A wafer dryer's rotor is heavy on one side at its front ring. This part corrects that, and its mass is adjusted for each rotor when it is balanced with the customer's cassette. 150 a year.

Datum: rotor axis; y points to the light side.
- Correction: about 1,450 g mm along y, nominal. Assemblers must be able to change it without new tooling.
- It sits on the ring's rear face, which covers radii from 86 to 101.6 mm. It may not enter the opening, where the cassette passes, or stand past the rim.
- Two supports limit the width: their near faces are at x = ±28.5, and each needs about 10 mm of free space for a welding torch.
- It may stand up to 20 mm off the ring.
- The ring is 316L. At 3,000 rpm each gram pulls outward with 8.9 N. Deionised water, acid traces, 80 °C.

At 90 mm from the axis, 1,450 g mm takes 16 g. In 316L, which can be welded to the ring, that is about 2,000 mm³.

The part is a slice sawn from 32 × 14 mm flat bar. The 32 mm side lies along the ring and leaves more than 10 mm to each support for the torch. The 14 mm side stands off the ring, within the 20 mm allowed.

The slice is 4.5 mm thick, measured radially, so it runs from 87.7 mm out and stays clear of the opening. Thickness is the one size that the saw sets, and each 0.1 mm changes the correction by 32 g mm. The assembler trims a rotor by cutting a thicker or thinner slice from the same bar.

The bar's long edges are rounded to 1 mm. At full speed the slice pulls on its weld with 16 × 8.9 = 142 N.

The model, in CadQuery:

```python
"""Main weight.

The origin is the middle of the face that is welded to the ring, 90 mm from
the rotor axis. Here x points outward, along the rotor's y.
"""

import cadquery as cq

MAIN_WEIGHT = (4.5, 32, 14)
WEIGHT_EDGE_R = 1


def weight(length, width, height):
    """A length of flat bar that hangs from z = 0."""
    return (
        cq.Workplane("XY")
        .box(length, width, height)
        .edges("|X")
        .fillet(WEIGHT_EDGE_R)
        .translate((0, 0, -height / 2))
    )


result = weight(*MAIN_WEIGHT)
```
